- Front and sides of a small housing that holds a touch panel at eye level on a cooking machine.
- Datum: housing's underside on its post's axis; x right, y back, z up, in mm.
- The face is 346 wide outside and leans back by 14 degrees from its foot at y -58.
- It stands between a floor plate (top at z 1.5) and a roof plate (underside at z 245.5), and is joined to both.
- The rear shell begins at y 62, level with the outer sides.
- Touch panel: bezel 300 × 212, body 260 × 178 and 38 deep, four M4 studs on 284 × 150. Its centre lies 128 up the face.
- Fingers press it all day; steam, grease, wiping.
- 300 housings a year.

Face and sides are one sheet of 1.5 mm stainless 304, laser-cut and bent twice. This leaves no seam at the front corners, where hands and cloths pass. The bends have an inside radius of 6, and the face between them stays flat well beyond the 300 mm bezel.

The sides run back to y 62. Because the face leans, they are 120 mm deep at the foot and about half that at the top. The upper and lower edges of the face are cut square to the sheet, and the lower one keeps a 0.3 mm gap to the floor plate for the root of the weld.

The opening is 262 × 180, 1 mm clear of the panel's body all round. The bezel still covers its edge by 19 mm at the sides and 16 mm above and below, which also hides the four 4.5 mm stud holes.

The model, in build123d:

```python
"""Screen front."""

from math import cos, radians, sin, tan
from build123d import *

SKIN = 1.5
BEND_R = 1.5
EDGE_BREAK = 0.3  # cut edges within a hand's reach are brushed round, and drawn as chamfers
M4_CLEAR = 4.5
SCREEN_W, SCREEN_H, SCREEN_LEAN = 346, 247, 14
SCREEN_FRONT = -58
SCREEN_SIDE = 62
SCREEN_R = 6
BEZEL_UP = 128
PANEL_CUT, PANEL_STUDS = (262, 180), (284, 150)
WALL_HOLE = 54


def side(x):
    """Across y and z at x; it faces right."""
    return Plane.YZ.offset(x)


def grid(dx, dy, nx=2, ny=2, at=(0, 0)):
    return [(at[0] + (i - (nx - 1) / 2) * dx, at[1] + (j - (ny - 1) / 2) * dy) for i in range(nx) for j in range(ny)]


def rect(x0, y0, x1, y1, r=0):
    return [(x0, y0, r), (x1, y0, r), (x1, y1, r), (x0, y1, r)]


def centred(w, h, r=0, at=(0, 0)):
    return rect(at[0] - w / 2, at[1] - h / 2, at[0] + w / 2, at[1] + h / 2, r)


def outline(corners):
    """A face from corners (x, y) or (x, y, radius)."""
    spots, ends = [Vector(c[0], c[1]) for c in corners], []
    for k, (c, p) in enumerate(zip(corners, spots)):
        back, ahead = (spots[k - 1] - p).normalized(), (spots[(k + 1) % len(spots)] - p).normalized()
        r, half = c[2] if len(c) > 2 else 0, radians(back.get_angle(ahead)) / 2
        ends.append((p + back * r / tan(half), p + (back + ahead).normalized() * (r / sin(half) - r), p + ahead * r / tan(half)) if r else (p,))
    edges = []
    for here, there in zip(ends, ends[1:] + ends[:1]):
        if len(here) == 3:
            edges.append(Edge.make_three_point_arc(*here))
        if (there[0] - here[-1]).length > 1e-6:
            edges.append(Edge.make_line(here[-1], there[0]))
    return Face(Wire(edges))


def strip(path, t):
    """Corners of a bent sheet's section. The metal lies left of the path, or right if t is negative; a third number is the inside radius."""
    spots, near, far = [Vector(p[0], p[1]) for p in path], [], []
    ways = [(b - a).normalized() for a, b in zip(spots, spots[1:])]
    for k, (corner, p) in enumerate(zip(path, spots)):
        a, b = ways[max(k - 1, 0)], ways[min(k, len(ways) - 1)]
        q = p + Vector(-a.Y - b.Y, a.X + b.X) * t / (1 + a.dot(b))
        r = corner[2] if len(corner) > 2 else BEND_R
        radii = (0, 0) if k in (0, len(ways)) else (r + abs(t), r) if a.cross(b).Z * t > 0 else (r, r + abs(t))
        near.append((p.X, p.Y, radii[0]))
        far.append((q.X, q.Y, radii[1]))
    return near + far[::-1]


def pad(plane, corners, depth, mode=Mode.ADD):
    extrude(plane * outline(corners), amount=abs(depth), dir=plane.z_dir * (1 if depth > 0 else -1), mode=mode)


def pocket(plane, corners, depth):
    pad(plane, corners, depth, Mode.SUBTRACT)


def rounds(plane, spots, d, depth, mode=Mode.ADD):
    discs = [plane * Face(Wire.make_circle(d / 2, Plane((x, y, 0)))) for x, y in spots]
    extrude(discs, amount=abs(depth), dir=plane.z_dir * (1 if depth > 0 else -1), mode=mode)


def holes(plane, spots, d, depth):
    rounds(plane, spots, d, depth, Mode.SUBTRACT)


def break_edges(part, t, size, only=lambda edge: True):
    """Chamfers both rims of each cut through a sheet. Small round holes stay sharp, for clinch nuts and seals; a size of 0 leaves the piece as cut."""
    normals = {}
    for face in part.faces():
        for edge in face.edges():
            normals.setdefault(edge, []).append(face.normal_at(edge @ 0.5))
    rims = [edge for edge, sides in normals.items() if sides[0].dot(sides[-1]) < 0.5 and abs(edge.length - t) > 0.001]
    if size:
        chamfer([edge for edge in rims if only(edge) and not (edge.is_closed and edge.radius < WALL_HOLE)], size)


SCREEN_FACE = Plane((0, SCREEN_FRONT, 0), (1, 0, 0), (0, -cos(radians(SCREEN_LEAN)), sin(radians(SCREEN_LEAN))))
edge = EDGE_BREAK

across, drop = Plane(SCREEN_FACE.origin, (1, 0, 0), SCREEN_FACE.y_dir).offset(-40), SKIN * sin(radians(SCREEN_LEAN))

def leaning_edge(z, gap):
    """Square to the leaning face, with a root gap for the weld along it."""
    y = SCREEN_FRONT + z * tan(radians(SCREEN_LEAN))
    return [(y - SKIN, z + gap + 2 * drop), (y + SKIN, z + gap), (y + 10, z + gap), (y + 13, z), (SCREEN_SIDE, z)]

with BuildPart() as part:
    pad(across, strip([(-SCREEN_W / 2, 140), (-SCREEN_W / 2, 0, SCREEN_R), (SCREEN_W / 2, 0, SCREEN_R), (SCREEN_W / 2, 140)], SKIN), SCREEN_H + 100)
    pad(side(-SCREEN_W), leaning_edge(SKIN, 0.3) + leaning_edge(SCREEN_H - SKIN, -drop)[::-1], 2 * SCREEN_W, Mode.INTERSECT)
    pocket(SCREEN_FACE, centred(*PANEL_CUT, 3, (0, BEZEL_UP)), -SKIN)
    holes(SCREEN_FACE, grid(*PANEL_STUDS, at=(0, BEZEL_UP)), M4_CLEAR, -SKIN)
    # the long outer rims of the sides and of the leaning face; the short ones at the corners melt into the weld
    break_edges(part, SKIN, edge, only=lambda rim: rim.length > 2 * SCREEN_R and abs((rim @ 0.5).X) > (SCREEN_W - SKIN) / 2)
    break_edges(part, SKIN, edge, only=lambda rim: rim.length > 2 * SCREEN_R and SCREEN_FACE.to_local_coords(rim @ 0.5).Z > -SKIN / 2)

result = part.part
```
